- One side of a hollow lifting column; a matching half closes it on the centre plane. 100 a year.
- Datum: column front x = 0, centre plane y = 0, floor z = 0. The back is at x = -380, this side's outer face at y = -192.
- It stands on a foot plate at z = 50 and carries a top plate at z = 2,283.
- A gearbox's 110 mm square motor flange enters through the front, centred on y = 0, z = 153.
- Two panels cover the back, centred on y = 0 at z = 370 and 150. Each needs a clear opening of 190 × 130 mm across both halves, and M6 screws at y = -110, at its centre height and 70 mm above and below.
- An M8 earth stud is screwed into the back from inside, at y = -120, z = 480.
- A row of cables 88 mm high leaves the side at x = -179, z = 455.
- A cable tray takes ten M6 screws on the side at x = -155, from z = 554 to 2,179.
- The whole column bends forward with 11 kNm. Indoors, among welding spatter.

The load is modest for a box this large, so stiffness and room for threads set the wall. I take 10 mm S235, laser-cut and bent to a channel with 192 mm flanges, 2,233 mm long. Two bends replace two corner welds, and the open channel lets diaphragms go in before the column is closed.

Where the front and back openings cut the box, its second moment is still about 209 × 10⁶ mm⁴. The stress there is 11 × 10⁶ × 190 / 209 × 10⁶ = 10 MPa.

The front window is 196 × 150 mm across both halves, so the 110 mm flange passes freely. Window corners have 8 mm radii. The cable hole is 104 mm, which leaves space for a rubber edge round the 88 mm row. The 10 mm wall takes the M6 and M8 threads directly, without nuts inside. There is also a 90 mm square window low in the side. Left open, it would let spatter reach the lift motor's plugs and cables behind it. So four M6 threads, one off each corner, 52 mm to the side of the window's centre and 52 mm above or below it, take a 3 mm steel cover 120 mm square, which laps the wall by 15 mm all round. I ask the panels' designer for this cover, with four 6.6 mm holes to match, and for M6 × 12 screws, which go 9 mm into the 10 mm wall and stay clear of the cables.

The model, in CadQuery:

```python
"""Near column half."""

import cadquery as cq


def grid(xs, ys):
    return [(x, y) for x in xs for y in ys]


def both(size, centre=0):
    return [centre - size, centre + size]


def row(count, pitch, centre=0):
    return [centre + (k - (count - 1) / 2) * pitch for k in range(count)]


COLUMN_DEPTH, COLUMN_WIDTH, COLUMN_TOP = 380, 384, 2308
COLUMN_T, COLUMN_BEND = 10, 12  # the corners are as tight as this plate bends
COLUMN_SIDE = COLUMN_WIDTH / 2
FLOOR_T = 25
FOOT_T = 25
FOOT_TOP = FLOOR_T + FOOT_T
TOP_T = 25
COLUMN_HEIGHT = COLUMN_TOP - TOP_T - FOOT_TOP
SIDE_WINDOW, SIDE_WINDOW_AT, WINDOW_CORNER = 90, (-168, 125), 8
SIDE_COVER_SCREWS = grid(both(52, SIDE_WINDOW_AT[0]), both(52, SIDE_WINDOW_AT[1]))  # a steel cover keeps spatter from the lift motor's plugs
MOTOR_WINDOW, MOTOR_WINDOW_Z = (196, 150), 150
PANEL_WINDOW = (190, 130)
PANEL_Z = 370
PANEL_SCREWS = grid([-110], row(3, 70))
EARTH_HOLES = [(-120, 110)]
CABLE_HOLE = 104
CABLE_HOLE_Z = 455
CHAIN_X = -179
TRAY_Z = (515, 2218)
TRAY_MIDDLE = sum(TRAY_Z) / 2
TRAY_SCREWS = grid([-155], [z for half in both(425.5, TRAY_MIDDLE) for z in row(5, 193.5, half)])


def window(width, height):
    return cq.Sketch().rect(width, height).vertices().fillet(WINDOW_CORNER)


def column_half():
    """One of two channels, which are butt-welded along the middle of the column's front and back."""
    inside = (
        cq.Workplane("XY")
        .box(COLUMN_DEPTH - 2 * COLUMN_T, COLUMN_SIDE - COLUMN_T, COLUMN_HEIGHT, centered=False)
        .edges("|Z and <Y")
        .fillet(COLUMN_BEND)
        .translate((COLUMN_T - COLUMN_DEPTH, COLUMN_T - COLUMN_SIDE, FOOT_TOP))
    )
    half = (
        cq.Workplane("XY")
        .box(COLUMN_DEPTH, COLUMN_SIDE, COLUMN_HEIGHT, centered=False)
        .edges("|Z and <Y")
        .fillet(COLUMN_BEND + COLUMN_T)
        .translate((-COLUMN_DEPTH, -COLUMN_SIDE, FOOT_TOP))
        .cut(inside)
    )

    front = cq.Workplane("YZ", origin=(0, 0, MOTOR_WINDOW_Z))
    half = half.cut(front.placeSketch(window(*MOTOR_WINDOW)).extrude(-COLUMN_T))

    for z in (PANEL_Z, MOTOR_WINDOW_Z):
        back = cq.Workplane("YZ", origin=(-COLUMN_DEPTH, 0, z))
        half = half.cut(back.placeSketch(window(*PANEL_WINDOW)).extrude(COLUMN_T))
        back = cq.Workplane("YZ", origin=(-COLUMN_DEPTH, 0, z))
        half = half.cut(back.pushPoints(PANEL_SCREWS).circle(6 / 2).extrude(COLUMN_T))

    back = cq.Workplane("YZ", origin=(-COLUMN_DEPTH, 0, PANEL_Z))
    return half.cut(back.pushPoints(EARTH_HOLES).circle(8 / 2).extrude(COLUMN_T))


side_window = (
    cq.Workplane("XZ", origin=(SIDE_WINDOW_AT[0], -COLUMN_SIDE, SIDE_WINDOW_AT[1]))
    .placeSketch(window(SIDE_WINDOW, SIDE_WINDOW))
    .extrude(-COLUMN_T)
)
cable_hole = (
    cq.Workplane("XZ", origin=(CHAIN_X, -COLUMN_SIDE, CABLE_HOLE_Z))
    .circle(CABLE_HOLE / 2)
    .extrude(-COLUMN_T)
)
side_holes = (
    cq.Workplane("XZ", origin=(0, -COLUMN_SIDE, 0))
    .pushPoints(TRAY_SCREWS + SIDE_COVER_SCREWS)
    .circle(6 / 2)
    .extrude(-COLUMN_T)
)

result = column_half().cut(side_window).cut(cable_hole).cut(side_holes)
```
